- Shuts an electrical box that rides on a robot's wrist in abrasive dust.
- Datum: centre of the box's open rim.
- The rim is a rectangle of 1.5 mm sheet, 305 × 258 mm over its outside.
- Foam tape, 12 mm wide and 5 thick, is stuck inside the lid and lands on the rim. It seals when squeezed by 1.6 mm.
- The two long walls of the box each have two 3.2 mm pilot holes for 4.2 mm tapping screws, 120 mm either side of the middle and 8 mm below the rim.
- It must stay on while shaken, and come off with a screwdriver for fault finding.
- Make 400 each year.

The screws enter from the sides, so the lid must reach down over the box. I laser-cut 1.5 mm DC01 and bend up four rims of 20 mm, which overlap the box by 15 mm once the foam is squeezed.

Inside it measures 306 × 258.4 mm. Across the screwed walls the play is only 0.2 mm a side, so the screws hardly bend the rims; at the ends it is 0.5 mm, which eases fitting.

The four 5 mm holes lie 12.9 mm from the lid's outer face. That height sets the squeeze: when the holes meet the pilots, the tape is 3.4 mm thick. The corners are welded tight, and the cut edges brushed to 0.3 mm for the hand.

The part in CadQuery (millimetres):

```python
"""Junction box lid, drawn upside down: the origin is the centre of its outer face, and the rims rise along +z. Once fitted, the box's open rim lies at z = 4.9."""

import cadquery as cq

EDGE_BRUSHED = 0.3
BOX = (305, 258, 128)
BOX_T = 1.5
LID_RIM = 20
LID_SCREWS = (-120, 120)


def channel(plane, width, height, t):
    """The section of sheet bent up on both sides; the usual inside radius is one thickness."""
    w = width / 2
    return (
        cq.Workplane(plane)
        .moveTo(-w, height)
        .vLineTo(2 * t)
        .tangentArcPoint((2 * t, -2 * t))
        .hLineTo(w - 2 * t)
        .tangentArcPoint((2 * t, 2 * t))
        .vLineTo(height)
        .hLineTo(w - t)
        .vLineTo(2 * t)
        .tangentArcPoint((-t, -t))
        .hLineTo(2 * t - w)
        .tangentArcPoint((-t, t))
        .vLineTo(height)
        .close()
    )


def pan(length, width, height, t):
    """A sheet with four flanges. Closed corners meet edge to edge."""
    corners = cq.Workplane("XY", origin=(0, 0, 2 * t + 1))
    rise = height - 2 * t - 1
    on_floor = (True, True, False)
    return (
        channel("XZ", length, height, t).extrude(width / 2 - 2 * t - 1, both=True)
        .union(channel("YZ", width, height, t).extrude(length / 2 - 2 * t - 1, both=True))
        .union(corners.rarray(length - t, 1, 2, 1).box(t, width - 2 * t - 0.4, rise, centered=on_floor))
        .union(corners.rarray(1, width - t, 1, 2).box(length - 2 * t - 0.4, t, rise, centered=on_floor))
    )


def is_cut_edge(edge):
    """Where the cut meets both sides of a sheet, bent or flat."""
    across_sheet = abs(edge.Length() - BOX_T) < 0.01
    along_bend = edge.Length() > 100 and edge.Center().z < LID_RIM / 2
    return not across_sheet and not along_bend


LID = (BOX[0] + 2 * BOX_T + 1, BOX[1] + 2 * BOX_T + 0.4)
GASKET, GASKET_SQUEEZE = (12, 5), 1.6
LID_TOP = BOX[2] + GASKET[1] - GASKET_SQUEEZE + BOX_T

lid = pan(*LID, LID_RIM, BOX_T).edges().filter(is_cut_edge).chamfer(EDGE_BRUSHED)

# Round holes stay square, for their screws.
screw_holes = (
    cq.Workplane("XZ", origin=(0, 0, LID_TOP - BOX[2] + 8))
    .pushPoints([(x, 0) for x in LID_SCREWS])
    .circle(2.5)
    .extrude(LID[1], both=True)
)

result = lid.cut(screw_holes)
```
